Inside a robot's elbow, motor leads and encoder leads meet behind a service opening. One bracket must hold their sockets and a small circuit board toward the fitter.

Datum: a point in the mounting plane; u up, v sideways (mm).

- Opening in front: u ±39, v -45 to 53. The bracket goes in through it, complete.
- Mounting rib behind the plane: its top edge is at u -24; M5 threads at (-30, -24) and (-30, 28).
- Four six-pole sockets that snap into 2 mm sheet, cut-out 21 × 12.2; their bodies reach 12 behind its front.
- Board 30 × 84, four M3 holes at 22 × 76, on 6 mm standoffs.
- Plugs are pushed in by thumb.
- 300 a year.

All plugs should face the opening, so the bracket is one flat plate with no bend. The sockets' ears want 2 mm sheet; I take DC01 steel, laser-cut, tumbled and zinced.

It measures 74 × 86 mm with R8 corners and passes straight in through the opening with at least 2 mm to spare on every side. The two M5 holes lie along the lower edge, on the rib.

The four cut-outs stand in a row above them, 19 mm apart, which leaves almost 7 mm of steel between neighbours. They start at u -21.5, so the sockets clear the rib's top by 2.5 mm. The board takes the upper part, on four 3.4 mm holes centred at u 20. There it keeps clear of the sockets, and everything can be plugged from the front.

CAD program (CadQuery, mm):

```python
"""Junction bracket. Holds the four power sockets and the junction board toward the elbow's mouth"""

import cadquery as cq

CLEAR = {3: 3.4, 4: 4.5, 5: 5.5, 6: 6.6, 8: 9, 10: 11, 12: 13.5}


def corners_of(width, height):
    return [(i * width / 2, j * height / 2) for i, j in ((1, 1), (-1, 1), (-1, -1), (1, -1))]


SHEET_T = 2
POLES, POLE_PITCH = {"power": 24, "encoder": 16, "motor": 6}, 4.2  # keyed crimp housings in two rows
JUNCTION_POSTS = corners_of(22, 76)
JUNCTION_BRACKET, JUNCTION_SCREWS = (74, 86, 8), [(-30, -24), (-30, 28)]
JUNCTION_AT, MOTOR_WAYS = 20, {joint: (-11, 19 * k - 28.5) for k, joint in enumerate(("J6", "J3", "J5", "J4"))}  # of the board, and of the motors' power sockets


def housing_size(kind):
    """Width and depth of a crimp socket's body."""
    return POLES[kind] / 2 * POLE_PITCH + 3.4, 12


def housing_hole(kind):
    """The cut-out that takes it with its two ears."""
    width, depth = housing_size(kind)
    return width + 5, depth + 0.2, 0.5


ELBOW_POSTS = [(JUNCTION_AT + u, v) for u, v in JUNCTION_POSTS]

width, height, radius = JUNCTION_BRACKET
bracket = (
    cq.Workplane("XY")
    .box(width, height, SHEET_T, centered=(True, True, False))
    .edges("|Z")
    .fillet(radius)
    .faces(">Z")
    .workplane(origin=(0, 0, 0))
    .pushPoints(JUNCTION_SCREWS)
    .hole(CLEAR[5])
    .faces(">Z")
    .workplane(origin=(0, 0, 0))
    .pushPoints(ELBOW_POSTS)
    .hole(CLEAR[3])
)

hole_width, hole_depth, hole_radius = housing_hole("motor")
sockets = (
    cq.Workplane("XY")
    .pushPoints(list(MOTOR_WAYS.values()))
    .rect(hole_width, hole_depth)
    .extrude(SHEET_T)
    .edges("|Z")
    .fillet(hole_radius)
)

result = bracket.cut(sockets)
```
